At the lower left corner of a robot's electrics cabinet, one part has to let cooling air in and give the mains door something to shut against. Measure x inward from the cabinet's side, y back from its front and z from the floor. A 40 mm square post, its corners rounded to 10 mm, fills x 2 to 42 and y 25 to 65, from z = 350 upward. The side panel leaves an opening back to y = 200, between z = 594 and 828. The door spans z 353 to 830; its free edge is at x = 37 and its rear edge at y = 20, and it closes on a glued rubber bumper 3 mm high. Its latch turns a cam behind the stop: shut, the cam spans x 61 to 95 and y 25 to 28, at z = 594. The fan's outlet has 47 cm² of slots, and the inlet should have at least as much. Expect slammed doors, dust and splashes; 100 are made a year.

Side opening and door stop meet at the post's outer corner, so one folded sheet can wrap the post and do both jobs. I cut it from 2 mm DC01 by laser and give it a single bend.

The side leaf fills the opening with 1 mm of gap above, below and behind. It has twelve slots, 100 × 5 mm, at 16 mm pitch, which add up to 59 cm². They begin at y = 82, behind the post, so it blocks none of them. Open slots stop neither dust nor splashes: before the robot is used, a filter mat of 130 × 220 mm must be glued inside, over all twelve, with its rim on foam strips 10 mm wide and 10 mm thick. Flat on the leaf, the mat would pass air only at the slots, through 59 cm², and throttle the fan; held off, it passes air over 110 × 200 mm, which is 220 cm². The 1 mm gap round the leaf would still let dust and splashes in past the mat, so a bead of silicone must close it once guard and side panel are screwed on. Mat, strips and silicone are not drawn.

The front leaf lies on the post with its face at y = 23. That leaves exactly the bumper's 3 mm to the door. It reaches in to x = 72, so the latch's cam catches 11 mm of it, and runs down to z = 352, so the door's free edge is backed over nearly its whole height. The post's flat face ends at x = 32, 5 mm short of the door's edge, so the blow lands on sheet with a gap behind it, 1.3 mm deep at the door's edge, and a hard slam could dent the bare leaf there. I therefore have epoxy putty fill that gap behind the bumper, between leaf and rounded corner, so that the post takes the blow. It goes on the post's corner just before the guard is screwed on, and the door stays open until it is hard. The putty takes its shape from the gap and is no part of the folded sheet, so the model leaves it out.

Two M5 screws through the side leaf hold it to the post. It is painted black against damp.

The part in CadQuery (millimetres):

```python
"""Corner guard. Black corner at the lower left: stop for the mains door, and air inlet."""

import cadquery as cq

SKIN = 2  # sheet of panels, doors and skirts
VENT_Y, VENT_Z0, VENT_Z1 = 200, 594, 828  # black air inlet at the left corner
DOOR_RAIL = (25, 12)
BASE_Z = 350  # top of the cabinet's base strips
POST_YS = (45, 290, 768)  # middles
CLEAR = {3: 3.4, 4: 4.5, 5: 5.5, 6: 6.6, 8: 9, 10: 11, 12: 13.5, 16: 17.5}  # ISO 273 clearance holes

GUARD_SCREW_ZS = (VENT_Z0 + 20, VENT_Z1 - 20)
BEND = 2 * SKIN  # outer radius of a fold

y = DOOR_RAIL[0] - SKIN

# folded sheet
guard = (
    cq.Workplane("XY", origin=(0, 0, VENT_Z0 + 1))
    .moveTo(0, VENT_Y - 1)
    .lineTo(0, y + BEND)
    .tangentArcPoint((BEND, y), relative=False)
    .lineTo(72, y)
    .lineTo(72, y + SKIN)
    .lineTo(BEND, y + SKIN)
    .tangentArcPoint((SKIN, y + BEND), relative=False)
    .lineTo(SKIN, VENT_Y - 1)
    .close()
    .extrude(VENT_Z1 - VENT_Z0 - 2)
)

# door stop; at fitting, epoxy putty backs it behind the bumper
door_stop = (
    cq.Workplane("XY")
    .box(72 - (BEND + 1), SKIN, VENT_Z1 - 1 - (BASE_Z + 2), centered=False)
    .translate((BEND + 1, y, BASE_Z + 2))
)
guard = guard.union(door_stop)

screw_holes = (
    cq.Workplane("YZ")
    .pushPoints([(POST_YS[0], z) for z in GUARD_SCREW_ZS])
    .circle(CLEAR[5] / 2)
    .extrude(SKIN)
)
air_slots = (
    cq.Workplane("YZ", origin=(0, 132, (VENT_Z0 + VENT_Z1) / 2))
    .rarray(1, 16, 1, 12)
    .slot2D(100, 5)
    .extrude(SKIN)
)

result = guard.cut(screw_holes).cut(air_slots)
```
